On a soldering robot the iron can slide up a few millimetres when its tip meets a joint. The plate behind it carries that small guide and is itself clamped to a curved bracket to set the iron's tilt.

- Datum: the tilt axis; heights upward, widths from the centre line, in mm.
- Back: flat on the bracket, clamped by two M4 screws from the front at ±22.9, height 99.4. Their heads are 7 across.
- Front: a guide rail 12 wide and 62 long, centred at height 97.5, with M3 screws at 72.5, 97.5 and 122.5. Its carriage is 27 wide.
- Top: a cap for the return spring sits at height 129, held by two M3 screws from above at ±18.
- Load: 2.5 kg, 59 ahead of the rail's seat.
- Make 200 a year.

The rail wants full support, so the plate runs from height 66 to 129: just below the rail's lower end, and up to the cap's seat. The load's moment is 24.5 × 59 = 1,450 N mm. Over the 50 mm between the outer rail screws that is a pull of 29 N, easy for M3 threads in aluminium.

Thickness comes from the cap. Its screws enter the top edge, and 8 mm leaves 2.5 mm on each side of an M3 thread.

A width of 50 mm suits the cap, but the 4.5 mm clamp holes would break through the sides. Ears at that height widen the plate to 56 mm and leave 2.8 mm outside each hole. The screw heads then stay 6 mm clear of the carriage.

The plate is milled in two set-ups. The two threads in its edge are drilled in a jig.

CAD program (FreeCAD, mm):

```python
"""Swivel plate, lying on its back: y is the height above the tilt axis, z = 0 the back, and the front faces up."""

import math
import FreeCAD as App
import Part
from FreeCAD import Vector

UP = Vector(0, 0, 1)
BACK = Vector(0, 1, 0)
SIDES = (-1, 1)
PITCH = {2: 0.4, 3: 0.5, 4: 0.7, 5: 0.8, 8: 1.25}
CLEAR = {2: 2.4, 3: 3.4, 4: 4.5, 5: 5.5, 8: 9}
GUIDE_12 = dict(rail_w=12, rail_h=8, pitch=25, sink=4.5, high=13, gap=3, wide=27, long=34.7, steel=21.7, holes=(15, 20), deep=3.5)
ARC_R = 102
ARC_SPAN = 13
SWIVEL_W, SWIVEL_T, SWIVEL_Z, SWIVEL_EARS, SWIVEL_EAR_Z = 50, 8, (66, 129), 56, (87, 106)
CUSHION_RAIL_L = 62
CUSHION_RAIL_Z = 97.5
CAP_SCREW_X = 18


def level(points, z):
    return [(x, y, z) for x, y in points]


def polar(radius, degrees):
    """A point so many degrees to the right of upright."""
    return radius * math.sin(math.radians(degrees)), radius * math.cos(math.radians(degrees))


def drill(shape, points, d, depth, way=UP):
    """Holes whose mouths lie at the points and look along way."""
    for point in points:
        shape = shape.cut(Part.makeCylinder(d / 2, depth, Vector(*point) - way * depth, way))
    return shape


def tap(shape, points, m, depth, way=UP):
    """Blind threads, drilled three pitches deeper."""
    shape = drill(shape, points, m, depth, way)
    return drill(shape, points, m - PITCH[m], depth + 3 * PITCH[m], way)


def prism(corners, z):
    """A prism through (x, y) or (x, y, radius) corners."""
    points = [Vector(c[0], c[1], z[0]) for c in corners]
    solid = Part.Face(Part.makePolygon(points + points[:1])).extrude(UP * (z[1] - z[0]))
    for x, y, radius in (c for c in corners if len(c) == 3):
        middle = Vector(x, y, (z[0] + z[1]) / 2)
        solid = solid.makeFillet(radius, [e for e in solid.Edges if (e.CenterOfMass - middle).Length < 1e-4])
    return solid


def mirrored(half):
    """The corners of an outline from those of its right half."""
    return half + [(-x, *rest) for x, *rest in reversed(half)]


def row(pitch, count, centre=0):
    return [centre + pitch * (k - (count - 1) / 2) for k in range(count)]


def rail_stations(guide, length):
    return row(guide["pitch"], int((length - 12) // guide["pitch"]) + 1)


ARC_CLAMPS = [polar(ARC_R, s * ARC_SPAN) for s in SIDES]

x, ear = SWIVEL_W / 2, SWIVEL_EARS / 2
plate = prism(mirrored([(x, SWIVEL_Z[0], 2), (x, SWIVEL_EAR_Z[0] - 3, 4), (ear, SWIVEL_EAR_Z[0], 2), (ear, SWIVEL_EAR_Z[1], 2), (x, SWIVEL_EAR_Z[1] + 3, 4), (x, SWIVEL_Z[1])]), (0, SWIVEL_T))
plate = drill(plate, level(ARC_CLAMPS, SWIVEL_T), CLEAR[4], SWIVEL_T)
plate = drill(plate, [(0, CUSHION_RAIL_Z + z, SWIVEL_T) for z in rail_stations(GUIDE_12, CUSHION_RAIL_L)], 3, SWIVEL_T)
plate = tap(plate, [(s * CAP_SCREW_X, SWIVEL_Z[1], SWIVEL_T / 2) for s in SIDES], 3, 8.5, BACK)

result = plate
Part.show(result)
```
